Design the gear that turns a cart's steering unit round a fixed ring gear. Heights count from the shoulder of the gearbox shaft.

- Ring gear: 108 hardened teeth, module 2.5, 20°, from height 17 to 39, its centre 162.5 mm away.
- Shaft: 22 mm across, 30 long, key 6 wide and 28 long that stands 2.5 mm proud, M8 thread in its end. A 28 mm washer, 3 thick, and a low-headed screw hold the gear.
- Peak torque 86 N m, both ways, at up to 37 rpm; it often starts under full load.
- Gear and gearbox are fitted together through a 64 mm hole.
- A hood leaves 40 mm of height for gear and screw.
- Grease is renewed rarely; grit is possible.
- 100 a year.

The centre distance fixes the tooth count: 2 × 162.5 / 2.5 - 108 = 22 teeth. The tip diameter is 60 mm, which passes the 64 mm hole.

The tooth force is 86 N m / 27.5 mm = 3.1 kN. The 22 mm face meets the ring over 21 mm, so root bending is about 3,100 / (21 × 2.5 × 0.33) = 180 MPa. The gear starts under load against hardened teeth, so I choose 42CrMo4, hobbed and induction hardened, with the bore ground afterwards.

A hub 40 mm across and 16 long lifts the teeth to the ring's height and lengthens the grip on the key. The whole gear is 38 mm long. A 32 mm pocket, 7 mm deep, takes the washer and most of the screw's head, so both stay under the hood. The broached keyway runs right through.

CAD program (build123d, mm):

```python
"""Steering pinion."""

import math
from build123d import *

MODULE = 2.5
PINION_TEETH = 22
BACKLASH = 0.1
PRESSURE_ANGLE = 20
PINION_HUB = 40
PINION_HUB_L = 16
PINION_FACE = 22
PINION_BORE = 22
PINION_POCKET = 32
PINION_GRIP = 31
KEY_B = 6
KEY_HUB = 2.8
LEAD = 0.5  # lead-in chamfer


def polar(radius, angle):
    return radius * math.cos(math.radians(angle)), radius * math.sin(math.radians(angle))


def outline(points, plane=Plane.XY):
    """A closed face through (x, y) corners; a third number rounds that corner."""
    flat, ends = [Vector(*p[:2]) for p in points], []
    for k, here in enumerate(flat):
        radius = points[k][2] if len(points[k]) > 2 else 0
        back, on = (flat[k - 1] - here).normalized(), (flat[(k + 1) % len(flat)] - here).normalized()
        half = math.acos(max(-1, min(1, back.dot(on)))) / 2
        run = radius / math.tan(half)
        ends.append((here + back * run, here + (back + on).normalized() * (radius / math.sin(half) - radius) if radius else None, here + on * run))
    edges = []
    for (start, middle, end), following in zip(ends, ends[1:] + ends[:1]):
        if middle is not None:
            edges.append(Edge.make_three_point_arc(start, middle, end))
        if (following[0] - end).length > 1e-6:
            edges.append(Edge.make_line(end, following[0]))
    face = Face(Wire(edges))
    return plane * (face if face.normal_at().Z > 0 else -face)


def contour(outside, inside):
    """(radius, z) corners of a turned piece from its outer and inner (diameter, z) steps; a third number chamfers that corner."""
    steps = [*outside, *reversed(inside)]
    flat, points = [Vector(s[0] / 2, s[1]) for s in steps], []
    for k, (step, here) in enumerate(zip(steps, flat)):
        sides = [here + (other - here).normalized() * step[2] for other in (flat[k - 1], flat[(k + 1) % len(flat)])] if len(step) > 2 else [here]
        points += [(p.X, p.Y) for p in sides]
    return points


def turned(outside, inside=None):
    return outline(contour(outside, inside or [(0, outside[0][1]), (0, outside[-1][1])]), Plane.XZ)


def gear_outline(teeth, z):
    """Involute teeth, the first on +x."""
    pitch, alpha = MODULE * teeth / 2, math.radians(PRESSURE_ANGLE)
    base, tip, root = pitch * math.cos(alpha), pitch + MODULE, pitch - 1.25 * MODULE
    involute = lambda a: math.tan(a) - a
    half = lambda r: math.degrees((math.pi * MODULE / 2 - BACKLASH) / 2 / pitch + involute(alpha) - involute(math.acos(min(base / r, 1))))
    foot, step, edges = root + 0.25 * MODULE, 360 / teeth, []
    radii = [foot + (tip - foot) * k / 5 for k in range(6)]
    for k in range(teeth):
        rise = [Vector(*polar(r, k * step - half(r)), z) for r in radii]
        fall = [Vector(*polar(r, k * step + half(r)), z) for r in reversed(radii)]
        gap = [Vector(*polar(r, a), z) for r, a in ((root, (k + 0.5) * step), (foot, (k + 1) * step - half(foot)))]
        edges += [Edge.make_spline(rise), Edge.make_three_point_arc(rise[-1], Vector(*polar(tip, k * step), z), fall[0]),
                  Edge.make_spline(fall), Edge.make_three_point_arc(fall[-1], *gap)]
    return Face(Wire(edges))


PINION_TIP = MODULE * (PINION_TEETH + 2)
THROAT = 1  # no sharp corner lies beside hardened teeth
PINION_L = PINION_HUB_L + PINION_FACE
PINION = ([(PINION_HUB, 0, 1), (PINION_HUB, PINION_HUB_L - THROAT), (PINION_HUB + 2 * THROAT, PINION_HUB_L), (PINION_TIP, PINION_HUB_L), (PINION_TIP, PINION_L)],
          [(PINION_BORE, 0, LEAD), (PINION_BORE, PINION_GRIP), (PINION_POCKET, PINION_GRIP), (PINION_POCKET, PINION_L)])

with BuildPart() as pinion:
    revolve(turned(PINION[0][:3]), Axis.Z)
    extrude(gear_outline(PINION_TEETH, PINION_HUB_L), amount=PINION_FACE)
    revolve(turned([(PINION_BORE + 2 * LEAD, 0), (PINION_BORE, LEAD), *PINION[1][1:]]), Axis.Z, mode=Mode.SUBTRACT)
    Box(PINION_BORE / 2 + KEY_HUB, KEY_B, PINION_L, align=(Align.MIN, Align.CENTER, Align.MIN), mode=Mode.SUBTRACT)

result = pinion.part
```
